In a toy car's air brake, a lever turns on a mast and is itself hinged to a cylinder's end piece. Both hinges use this pin, fitted by a child without tools.

- It joins two bars, each 10 mm thick, lying face to face with a 0.3 mm gap.
- Each bar has a through hole, 7.6 mm near the face and 7.43 mm in the middle. Both mouths are 8.2 mm wide and 0.9 mm deep.
- Other pieces pass close by, so nothing may stand out beyond the bars' outer faces.
- The lever swings 23° and must turn freely, dry.
- Up to 45 N across the pin at the gap.
- It must not work out in play, yet come out again by hand.
- 60,000 a year.

The pin has to flex each time it is fitted and then run dry against plastic, which suits moulded acetal. The shank is 7.2 mm, so it still has 0.23 mm of play in the narrowest part of the holes. A length of 20.3 mm ends it flush with both bars.

An 8.1 mm collar in the middle sits in the two facing mouths and centres the pin across the gap. At each end two barbs stand out 0.4 mm and open in the outer mouth. To pass the throat, each prong must bend in by about 0.3 mm. A 5.4 mm bore and a slot 2.4 wide and 8.6 deep make the prongs long enough for that.

The barb goes in on a 25° slope and comes out on 35°, so it holds better than it enters but still releases. It is the pin's own circle moved outward, so it fades out toward the slot.

CAD program (CadQuery, mm):

```python
"""Snap pin. Turns freely in two holes; its slotted ends snap into their mouths. Each barb is the pin's own circle moved outward, so it fades toward the slot."""

from math import radians, tan
import cadquery as cq

PITCH = 10
HALF = PITCH / 2
DRAFT = 0.6
MOUTH_DEPTH = 0.9
PIN, PIN_BORE, PIN_COLLAR, PIN_SLOT = 7.2, 5.4, 8.1, (2.4, 8.6)
PIN_BARB, PIN_LEAD, PIN_BACK = 0.4, 25, 35  # height of a barb, and the slopes on which it goes in and comes out
PLAY = 0.3  # between mouldings that move on each other


def lean(depth, angle=DRAFT):
    return depth * tan(radians(angle))


def section(*points):
    """Half a section through a round piece, as (radius, z)."""
    return cq.Workplane("XZ").polyline(points).close()


def turned(profile):
    return profile.revolve(360, (0, 0, 0), (0, 1, 0))


def taper(diameter, start, end, angle=DRAFT):
    """A round pin or bore on the z axis that narrows from start to end."""
    return turned(section((0, start), (diameter / 2, start), (diameter / 2 - lean(abs(end - start), angle), end), (0, end)))


PIN_END = PITCH + PLAY / 2

end, collar, r = PIN_END, PLAY / 2 + MOUTH_DEPTH - 0.1, PIN / 2
nose, land = 0.6, 0.1
heel = end - nose - land - PIN_BARB / tan(radians(PIN_BACK))

body = turned(section((0, 0), (PIN_COLLAR / 2, 0), (PIN_COLLAR / 2, collar), (r, collar + 0.3), (r, end - nose), (r - 0.1, end), (0, end)))
barb = turned(section((0, heel - 0.1), (r - PIN_BARB - lean(0.1, PIN_BACK), heel - 0.1), (r, end - nose - land), (r, end - nose), (r - lean(nose, PIN_LEAD), end), (0, end)))
barbs = (
    cq.Workplane("XY")
    .pushPoints([(-PIN_BARB, 0), (PIN_BARB, 0)])
    .eachpoint(lambda loc: barb.val().moved(loc))
)
slot = (
    cq.Workplane("XZ")
    .center(0, end)
    .slot2D(2 * PIN_SLOT[1], PIN_SLOT[0], 90)
    .extrude(HALF, both=True, taper=-1)
)

result = (
    body.union(barbs)
    .cut(taper(PIN_BORE, end, 0))
    .cut(slot)
    .mirror("XY", union=True)
)
```
